- Lead three 2.4 mm wires through the middle of a robot joint, and carry the output's angle back to an encoder behind the motor.
- Datum: the joint's mounting face, + towards the output.
- Front: pressed into the gear's 9 mm boss bore, from 21.5 to 28.5, entering from the rear. The boss's inner face at 21.5 must stop it. The output flange begins at 30.
- Around it: a rotor shaft with a 10.6 mm bore from -46 to 4.5, spinning at up to 3,000 rpm.
- In that shaft's tail: a plain bush, 9 mm bore, from -52 to -46.
- Rear: an encoder carrier with a 9 mm bore slides on and stops against the tube's end at -62.8; one M2 set screw holds it.
- The wires must not chafe. The tube carries no joint torque.
- Yearly need: 160.

The tube must be thin, straight and smooth inside, and hard enough to run in a bush. Drawn stainless 304 tube of 10 x 7 mm already has the right body, so only its ends are turned.

The 7 mm bore takes the three wires as a bundle 5.2 mm across, with room to twist. Outside, 10 mm leaves 0.3 mm to the spinning shaft.

At the front the tube steps down to 9.03 mm, which presses into the 9 mm boss. The step at 21.5 is the stop, so the encoder's position doesn't depend on the press. This end finishes at 29.7, just short of the output flange.

The rear is 8.96 mm from -62.8 to -45. It runs in the bush, takes the encoder carrier, and starts 1 mm ahead of the bush so that the step can't rub on it. The walls at the ends are still about 1 mm.

The twisting wires could chafe on a sharp rim, so the bore is chamfered by 0.2 mm and deburred at both ends. At the rear that still leaves a face about 0.6 mm wide for the carrier to stop against.

The model, in CadQuery:

```python
"""Large cable tube."""

import cadquery as cq

BAND, STATOR_LENGTH, STACK, BRAKE = 40, 24, 16, 13
OUTPUT = 6
LIP = 3
NECK = 3
RACE_PROUD = 2
RACE_PLATE = 6
STACK_FRONT = -14
REAR_WALL = 4
TUBE_D, TUBE_BORE, TUBE_END_D, TUBE_BUSH = 10, 7, 9, (11, 6)
SHORT_PILLAR = 4
ENCODER_THICK = 1
ENCODER_RING = (15, 29, 1.5)
SENSOR_HEIGHT = 0.9
SENSOR_GAP = 0.4
CARRIER_LENGTH = 3.9

gear_top = BAND - NECK - LIP - OUTPUT
race_top = gear_top + RACE_PROUD

# The inner face of the flexspline's boss, on which the cable tube's shoulder bears.
cup_boss = race_top - RACE_PLATE - 2.5

winding_head = (STATOR_LENGTH - STACK) / 2
motor_floor = STACK_FRONT - STACK - winding_head - 0.5
housing_rear = motor_floor - REAR_WALL
brake_rear = housing_rear - BRAKE

# Where the motor's and the output's encoder ring lie on their carriers, on either side of the encoder board.
reach = SENSOR_HEIGHT + SENSOR_GAP + ENCODER_RING[2]
ring_backs = (brake_rear - SHORT_PILLAR + reach, brake_rear - SHORT_PILLAR - ENCODER_THICK - reach)

shaft_tail = ring_backs[0] + 0.7
tube_tail = ring_backs[1] - CARRIER_LENGTH + 0.4
journal_end = shaft_tail + TUBE_BUSH[1] + 1
tube_front = race_top - 0.3

# Its front is pressed into the flexspline's boss up to a shoulder; its tail runs in a bush in the rotor shaft.
seat, journal, r, bore = TUBE_END_D / 2 + 0.015, TUBE_END_D / 2 - 0.02, TUBE_D / 2, TUBE_BORE / 2
points = [
    (bore, tube_tail),
    (journal, tube_tail),
    (journal, journal_end),
    (r, journal_end),
    (r, cup_boss),
    (seat, cup_boss),
    (seat, tube_front),
    (bore, tube_front),
]

part = cq.Workplane("XZ").polyline(points).close().revolve(360, (0, 0, 0), (0, 1, 0))

# The bore's rims are chamfered for the wires.
part = part.faces("<Z").edges().chamfer(0.2)
part = part.faces(">Z").edges(cq.selectors.RadiusNthSelector(0)).chamfer(0.2)
part = part.faces(">Z").edges(cq.selectors.RadiusNthSelector(-1)).chamfer(0.3)

result = part
```
